In our rotor a small rod rocks each of three blades once a turn, at up to 3100 turns a minute. Design that rod.

It joins two parallel pins of 2 mm diameter, 65.9 mm apart. Each pin sits in a fork with a 3.5 mm slot. Both joints run dry on bought plastic bushes, 3.5 mm outside and 3 mm long, which are pressed into your part. At one end a round wall stands 3.8 mm behind the pin, toward the rotor's centre. At the other there is 5.5 mm of room all round.

The blade's inertia loads the rod with up to 21 N, in pull and in push. It whirls with the rotor, so keep it light, and make all of them weigh the same. We need 60 a year.

The push decides this part, since a thin rod buckles long before it tears. I laser-cut it from 2 mm phenolic laminate, with a body 3.6 mm wide. Taking 7 GPa for the laminate, it buckles sideways at π² × 7000 × 2.4 / 65.9² = 38 N, against 21 N. At 1.5 mm thick the figure would be 16 N, and it would fail.

In pull, the weakest section is across an eye: 2 × 1.5 × 2 = 6 mm², or 3.5 MPa.

The eyes have a radius of 3.25 mm. That leaves 1.5 mm of laminate round each 3.5 mm bush, and 0.55 mm to the wall behind the inner pin. The 3 mm bushes stand 0.5 mm proud on both faces, so they run against the forks and the laminate doesn't rub.

Both eyes are cut small and reamed in one jig, which sets the 65.9 mm between them. Cut from one sheet, the links also weigh alike.

The part in CadQuery (millimetres):

```python
"""Pitch link."""

from math import hypot
import cadquery as cq

ROTOR_R = 87
HORN = 12.5
ROD_L = round(hypot(ROTOR_R, HORN), 1)
EAR_R, EYE_R, LINK_T, LINK_W = 22, 3.25, 2, 3.6
EYE_BUSH = (2.04, 3.5, 3)  # polymer plain bearings 2 x 3.5 x 3, which run dry


def across(x):
    """The plane across X at x; its own x and y are Y and Z."""
    return cq.Workplane("YZ", origin=(x, 0, 0))


LINK_L = ROD_L - EAR_R
eyes = [(0, 0), (0, LINK_L)]

link = (
    across(-LINK_T / 2)
    .center(0, LINK_L / 2)
    .rect(LINK_W, LINK_L)
    .extrude(LINK_T)
)
link = link.union(across(-LINK_T / 2).pushPoints(eyes).circle(EYE_R).extrude(LINK_T))
link = link.cut(across(-LINK_T / 2).pushPoints(eyes).circle(EYE_BUSH[1] / 2).extrude(LINK_T))

result = link
```
